This piece leads coolant from a tank pump's branch into the customer's G1 1/2 pipe, which either comes down vertically beside the motor or leaves horizontally, and it also carries a G1/4 gauge port. The branch ends in a flat face that leans 45 degrees outward, with a 38 mm bore at its centre and four M8 threads on a 60 x 36 mm rectangle round it, its long side level. Measured from the centre of that face, the pump's axis lies 120 mm inboard. On this side the motor fills a radius about that axis of 80 mm up to 45 mm above the centre, 96 mm up to 118 mm, and 112 mm from there up, where the heads of its cover screws stand out to 117 mm. It passes 300 l/min of emulsion or oil with fine chips at up to 5 bar, is tested at 7.5 bar, and 3,000 are needed a year.

One casting must serve both pipe directions. I bend the passage by 45 degrees: on a 45 degree joint the outlet then points up, and turned half round on the same four screws it points sideways. The outlet axis lies 52 mm outboard of the joint's centre, so an upright 48 mm pipe clears the motor by about 36 mm, and the nearest screw head by about 31 mm.

Grey iron, sand cast with a core, suits the curved passage. The bore is 41 mm, so 300 l/min flows at 3.8 m/s, and the bend's radius is 55 mm. The wall is 7 mm; at 7.5 bar its hoop stress is only 0.75 × 20.5 / 7 = 2.2 MPa.

The joint pad is 14 mm thick at the screws, with milled seats for their washers. A face groove 2.3 mm deep squeezes a 3 mm O-ring by 0.7 mm. The gauge boss faces away from the motor when the outlet is upright, and upward when it is turned.

The model, in build123d:

```python
"""Elbow, with its outlet up along z. The origin is where the axes of its two ends cross;
the centre of the joint face lies at (52.3, 0, -52.3), and the pump's axis is toward +x."""

import math
from functools import cache
from build123d import *

UP = (Align.CENTER, Align.CENTER, Align.MIN)
DOWN = (Align.CENTER, Align.CENTER, Align.MAX)
G1_1_2 = (47.8, 2.309, 22)
G1_4 = (13.16, 1.337, 14)
JOINT_TILT = 45
PAD_T, PAD_HOLES, PAD_SPOTS, PAD_SPOT_R = 14, (60, 36), (86, 51), 22
PAD = [(38, -26, 8), (38, 26, 8), (0, 41, 25), (-38, 26, 8), (-38, -26, 8), (0, -41, 25)]
ELBOW_R, ELBOW_BORE_R, ELBOW_RUN, ELBOW_RISE, ELBOW_BEND = 27.5, 20.5, 74, 84, 55
SOCKET_R, SOCKET_H, SOCKET_BORE, SOCKET_DEPTH = 34, 36, 45, 28
GAUGE_R = 14
GAUGE_Z = 32
GAUGE_X = 35
FACE_GROOVE = (22.7, 26.7, 2.3)  # inner and outer radius, and depth; the outer wall grips an O-ring 48 x 3


def polar(r, angle):
    return r * math.cos(math.radians(angle)), r * math.sin(math.radians(angle))


def corners(w, h):
    return [(i * w / 2, j * h / 2) for i, j in ((1, 1), (-1, 1), (-1, -1), (1, -1))]


def outline(points):
    """A face through corners (u, v), or (u, v, radius) where the corner is rounded."""
    with BuildSketch() as face:
        Polygon(*[p[:2] for p in points], align=None)
        for u, v, *radius in points:
            if radius:
                fillet(face.vertices().sort_by_distance((u, v, 0))[0], radius[0])
    return face.sketch


def revolved(points):
    """A ring or disc about z, from its section (r, z)."""
    with BuildPart() as ring:
        with BuildSketch(Plane.XZ):
            add(outline(points))
        revolve(axis=Axis.Z)
    return ring.part


def tube(bore, outside, length, edge=0.0):
    with BuildPart() as ring:
        Cylinder(outside / 2, length, align=UP)
        Hole(bore / 2)
        if edge:
            chamfer(ring.edges().filter_by(GeomType.CIRCLE), edge)
    return ring.part


def pipe(radius, points, bend):
    """A round bar along a bent line (x, z)."""
    with BuildPart() as bar:
        with BuildLine() as path:
            FilletPolyline(*[(x, 0, z) for x, z in points], radius=bend)
        with BuildSketch(Plane(path.line @ 0, x_dir=(0, 1, 0), z_dir=path.line % 0)):
            Circle(radius)
        sweep()
    return bar.part


def web(points, thick):
    """A rib on the parting plane y = 0, drafted both ways."""
    with BuildPart() as rib:
        with BuildSketch(Plane.XZ):
            add(outline(points))
        extrude(amount=thick / 2, taper=12, both=True)
    return rib.part


def slanted(x, z, tilt):
    """A plane through (x, 0, z) whose normal leans from +z toward -x; its own x is the part's y."""
    nx, nz = polar(1, 90 + tilt)
    return Plane((x, 0, z), x_dir=(0, 1, 0), z_dir=(nx, 0, nz))


ELBOW_JOINT = slanted(*polar(ELBOW_RUN, JOINT_TILT - 90), JOINT_TILT)


def pad(thick):
    """A flange of the elbow joint, up from z = 0, with a back that is drafted both ways."""
    with BuildPart() as flange:
        with BuildSketch(Plane.XZ):
            add(outline([(-40, 0), (40, 0), (40, thick - 0.8), (0, thick), (-40, thick - 0.8)]))
        extrude(amount=45, both=True)
        extrude(outline(PAD), amount=thick + 1, dir=(0, 0, 1), mode=Mode.INTERSECT)
    return flange.part


def elbow_line(before, after):
    return [polar(ELBOW_RUN + before, JOINT_TILT - 90), (0, 0), (0, ELBOW_RISE + after)]


GAUGE_FACE = slanted(-GAUGE_X, GAUGE_Z, 90)


@cache
def elbow_outside():
    neck = ELBOW_RISE - SOCKET_H
    with BuildPart() as elbow:
        add(pipe(ELBOW_R, elbow_line(-5, -10), ELBOW_BEND))
        add(revolved([(0, neck - 14), (ELBOW_R - 1, neck - 14), (SOCKET_R, neck, 6), (SOCKET_R, ELBOW_RISE - 1), (SOCKET_R - 1, ELBOW_RISE), (0, ELBOW_RISE)]))
        add(ELBOW_JOINT * pad(PAD_T + 1.3))
        with BuildSketch(GAUGE_FACE):
            Circle(GAUGE_R - 1)
        extrude(amount=-18, taper=-5)
        add(web([(20, 48), (33, 48), (35, 19), (70, -17), (55, -32), (15, 5)], 9))
        add(web([(-4, -27), (17, -70), (30, -57)], 9))
    return elbow.part


inner, outer, deep = FACE_GROOVE
with BuildPart() as elbow:
    add(elbow_outside())
    add(pipe(ELBOW_BORE_R, elbow_line(1, 1), ELBOW_BEND), mode=Mode.SUBTRACT)
    with Locations((0, 0, ELBOW_RISE)):
        r, length = G1_1_2[0] / 2, G1_1_2[2]
        add(revolved([(0, 0), (r + 1, 0), (r, -1), (r, -length), (SOCKET_BORE / 2, -length), (SOCKET_BORE / 2, -SOCKET_DEPTH), (ELBOW_BORE_R - 2, -SOCKET_DEPTH - 4), (0, -SOCKET_DEPTH - 4)]), mode=Mode.SUBTRACT)
    with Locations(GAUGE_FACE):
        Cylinder(G1_4[0] / 2, GAUGE_X - 15, align=DOWN, mode=Mode.SUBTRACT)
    with Locations(ELBOW_JOINT):
        add(tube(2 * inner, 2 * outer, deep), mode=Mode.SUBTRACT)
        with Locations(*corners(*PAD_HOLES)):
            Cylinder(4.5, PAD_T + 2, align=UP, mode=Mode.SUBTRACT)
        with Locations(*[(x, y, PAD_T) for x, y in corners(*PAD_SPOTS)]):  # flat seats for the washers
            Cylinder(PAD_SPOT_R, 3, align=UP, mode=Mode.SUBTRACT)

result = elbow.part
```
